The switch box of a welding-torch sensor needs a lid that a fitter can take off to reset the switch.
- The box face is flat, 26 × 35 mm. Its pocket is a cross of 22 × 22 and 13 × 30 mm, centred on the face.
- Four M3 threads, 6 mm deep, lie at the corners of a 19 × 29 mm rectangle about the same centre.
- A rubber grommet in one side wall stands 0.9 mm proud and must be pressed flush.
- Screw tips inside the pocket end 0.4 mm below the face, so nothing may reach inward.
- The lid faces spatter and grinding dust.
- 1,000 are needed a year.

Spatter lands on this face, so I choose 304 stainless, which needs no coating that could burn. The part is a flat blank, laser-cut with no tooling.

Nothing may enter the pocket, so there is no locating lip; the four screws locate it. The outline follows the box, 26 × 35 mm with 0.5 mm corners, and leaves no edge to catch on. Except at the grommet, at least 2 mm of flat rim surrounds the pocket.

A thickness of 1 mm is enough to press the grommet down between screws 29 mm apart. It also leaves 5 mm of a 6 mm screw in the thread. The 3.4 mm holes clear M3 and take up small errors in the tapped positions.

The part in CadQuery (millimetres):

```python
"""Cover."""

import cadquery as cq

BOX_W = 26
BOX_H = 35
COVER_T = 1
COVER_SCREWS = (19, 29)
COVER_HOLE = 3.4

result = (
    cq.Workplane("XY")
    .box(BOX_W, BOX_H, COVER_T, centered=(True, True, False))
    .edges("|Z")
    .fillet(0.5)
    .faces(">Z")
    .workplane(origin=(0, 0, COVER_T))
    .rarray(COVER_SCREWS[0], COVER_SCREWS[1], 2, 2)
    .hole(COVER_HOLE)
)
```
